Please design the front of a voltage stabilizer's case, 10,000 a year. The owner reads two displays on it, presses a button and reaches two breakers.

Datum: middle of the lower edge, on the front face; x across, z up, depth rearward.

- It stands on the floor; M4 screws come up at x ±45, depth 8, on toothed washers that cut through the floor's powder coat to earth.
- Cover: sides 178.4 apart, top at z 200.2; M4 screws in each side at z 92, depth 10, and on top at x 0, depth 6.5.
- Breaker noses, together 35.6 x 45: z 72.
- Displays: view 42 x 19 at x ±25, z 168. Button: 9 across, z 142.
- Their board's M3 standoffs, shank 4.2: x ±57, z 136 and 182.
- Floor flanges and a channel under the cover begin at depth 16.

Lifting the unit pulls the three cover screws with 89 N. Indoors, Class I, IP20.

This panel closes the case and also ties the cover to the floor, so it needs threads on all four edges. A shallow pan gives them: 178 x 200.2, with 15 deep flanges all round. They stop 1 short of the floor's flanges and the channel, and they stiffen a sheet with three windows in it.

It is stamped from 1.0 DC01, which folds and draws well. The five M4 threads are drawn collars. With the sheet they are 2.1 deep, three turns, where the bare sheet would give 1.4. Steel also lets the panel be earthed through its screws.

The breaker window is 36.2 x 46. That leaves 0.3 beside the noses and 0.5 above and below, so no finger gets in.

Two 42 x 19 windows match the displays' view. The button's hole is 10, half a millimetre clear all round. Four 4.2 holes take the standoffs' shanks.

The model, in CadQuery:

```python
"""Front panel.

The origin is the brief's datum, but y runs up and z out of the front, so depth is -z.
Heights named _Z count from the ground under the feet, 13 below the datum.
"""

import math

import cadquery as cq

WIDTH = 180
HEIGHT = 202
LENGTH = 286
FOOT_H = 12
COVER_T = 0.8
SHEET_T = 1
FLANGE = 15
FLANGE_HOLE = 8  # from the outside of the fold
SIDE_HOLE = 10  # the screws at the ends of the cover's sides
TOP_HOLE = 6.5  # the top screws, as near the fold as a collar can be drawn
FLANGE_R, WINDOW_R = 2, 0.5  # corners of flanges and of punched windows
COVER_PLAY = 0.2  # a side, for two coats of powder
INNER_W = WIDTH - 2 * (COVER_T + COVER_PLAY)
INNER_H = HEIGHT - COVER_T
BASE_Z = FOOT_H + SHEET_T
SIDE_SCREW_Z = 105
FRONT_SCREWS = [(x, LENGTH - FLANGE_HOLE) for x in (-45, 45)]
COLLAR_H = 1.1  # drawn and tapped collars
STANDOFF_D = 4.2
BREAKER_Z = 85
BREAKER_W = 17.8
BREAKER_WINDOW = (2 * BREAKER_W + 0.6, 46)
DISPLAY_Z = 172
DISPLAY_HOLES = [(x, y) for y in (-23, 23) for x in (-57, 57)]
LCD_RISE = 9
LCDS = [(x, LCD_RISE) for x in (-25, 25)]  # input and output volts
LCD_VIEW = (42, 19, 1)  # width, height, corner radius
BUTTON = (0, -17)
BUTTON_D = 9
BUTTON_HOLE = BUTTON_D + 1
SIDES = (-1, 1)


def fold_section(corner, out, height, t):
    """A square fold and its flange, about the middle of the outside corner; the inside radius is t."""
    outer = 2 * t
    s = math.sqrt(0.5)
    normal = cq.Vector(out).cross(cq.Vector(0, 0, -1))
    return (
        cq.Workplane(cq.Plane(corner, out, normal))
        .moveTo(-outer, 0)
        .threePointArc((-outer + outer * s, outer - outer * s), (0, outer))
        .lineTo(0, height)
        .lineTo(-t, height)
        .lineTo(-t, outer)
        .threePointArc((-outer + t * s, outer - t * s), (-outer, t))
        .close()
    )


def flange(corner, out, height, length, t):
    """A folded flange whose free corners are rounded."""
    return (
        fold_section(corner, out, height, t)
        .extrude(length / 2, both=True)
        .faces("<Z")
        .edges(cq.selectors.ParallelDirSelector(cq.Vector(out)))
        .fillet(FLANGE_R)
    )


def tap_collars(body, places, d):
    """Drawn, tapped collars; each place lies on the screw's side of the sheet and points through it."""
    for at, way in places:
        plane = cq.Plane(at, normal=way)
        collar = cq.Workplane(plane).circle((d + SHEET_T) / 2).extrude(SHEET_T + COLLAR_H)
        bore = cq.Workplane(plane).circle(d / 2).extrude(SHEET_T + COLLAR_H)
        body = body.union(collar).cut(bore)
    return body


def windows(places, width, height, radius):
    """Cutters for punched windows with rounded corners."""
    return (
        cq.Workplane("XY")
        .pushPoints(places)
        .rect(width, height)
        .extrude(-SHEET_T)
        .edges("|Z")
        .fillet(radius)
    )


t, bend = SHEET_T, 2 * SHEET_T
high = INNER_H - t
panel = (
    cq.Workplane("XY")
    .center(0, high / 2)
    .rect(INNER_W - 2 * bend, high - 2 * bend)
    .extrude(-t)
)
for side in SIDES:
    panel = panel.union(
        flange((side * INNER_W / 2, high / 2, 0), (side, 0, 0), FLANGE, high - 2 * bend, t)
    ).union(
        flange((0, (1 + side) * high / 2, 0), (0, side, 0), FLANGE, INNER_W - 2 * bend, t)
    )

side_screws = [
    ((side * INNER_W / 2, SIDE_SCREW_Z - BASE_Z, -SIDE_HOLE), (-side, 0, 0)) for side in SIDES
]
top_screws = [((0, high, -TOP_HOLE), (0, -1, 0))]
bottom_screws = [((x, 0, -FLANGE_HOLE), (0, 1, 0)) for x, _ in FRONT_SCREWS]
panel = tap_collars(panel, side_screws + top_screws + bottom_screws, 4)

display_y = DISPLAY_Z - BASE_Z
panel = panel.cut(windows([(0, BREAKER_Z - BASE_Z)], *BREAKER_WINDOW, WINDOW_R))
panel = panel.cut(windows([(x, display_y + y) for x, y in LCDS], *LCD_VIEW))
display = cq.Workplane("XY", origin=(0, display_y, 0))
panel = panel.cut(display.pushPoints([BUTTON]).circle(BUTTON_HOLE / 2).extrude(-t))
panel = panel.cut(display.pushPoints(DISPLAY_HOLES).circle(STANDOFF_D / 2).extrude(-t))

result = panel
```
